Fifteen flat battery cells, each 21 mm thick, 140 long and 100 high, are squeezed together with foam between them, and one of these stands at each end of the stack to spread the pull of two 16 mm steel straps that run round it over top and bottom. The squeeze is taken as 700 N, the straps mustn't be creased, and the case's back wall, 6 mm behind the cells, holds each piece by two M4 screws 40 mm apart in height. The pack is for a warehouse cart, carried by hand, and 600 are needed a year.

The end cell needs an even push, so stiffness matters more than strength. The straps hold the plate at its top and bottom edges, 100 mm apart. At 8 mm thick, 700 N bends it by about 0.02 mm, which the foam doesn't notice.

I saw it from 100 x 8 mm flat bar of aluminium 6061-T6. Such bar comes with nearly square edges, so its four long edges are milled with a 3 mm rounding cutter, and the straps turn round them without a crease. It is cut 146 mm long: the cell's 140 plus the 6 mm to the back wall, so that the end meets the wall and the screws pull it up solid. That end has two M4 threads, 10 mm deep and 40 apart, with 2 mm of metal on either side.

CAD program (build123d, mm):

```python
"""Stack plate. Spreads the straps' pull over the last cell. Its back end is screwed to the case.

z runs forward from that end, and y is the height, from the middle of the plate.
"""

from build123d import *

SKIN = 2
PACK = (358, 190, 107)
CELL = (21, 140, 100)
CELL_Y = -53
STACK_PLATE_T = 8
STACK_PLATE_R = 3
STACK_SCREWS = 40
STACK_TAP = 10
LOW = (Align.CENTER, Align.CENTER, Align.MIN)
CUT = Mode.SUBTRACT


def drill(points, along, d, depth, mode=CUT):
    with Locations(*[Plane(p, z_dir=along).location for p in points]):
        Cylinder(d / 2, depth, align=LOW, mode=mode)


PITCH = {3: 0.5, 4: 0.7, 5: 0.8, 6: 1, 8: 1.25, 10: 1.5}  # ISO 261 coarse
TAP_DRILL = {3: 2.5, 4: 3.3, 5: 4.2, 6: 5, 8: 6.8, 10: 8.5}


def tap(points, along, d, depth):
    """Blind tapped holes, drilled three pitches past the thread."""
    drill(points, along, d, depth)
    drill(points, along, TAP_DRILL[d], depth + 3 * PITCH[d])


STACK_PLATE_HOLES = [(0, s * STACK_SCREWS / 2, 0) for s in (-1, 1)]

with BuildPart() as plate:
    with BuildSketch():
        RectangleRounded(STACK_PLATE_T, CELL[2], STACK_PLATE_R)
    extrude(amount=PACK[1] / 2 - SKIN - CELL_Y)
    tap(STACK_PLATE_HOLES, (0, 0, 1), 4, STACK_TAP)

result = plate.part
```
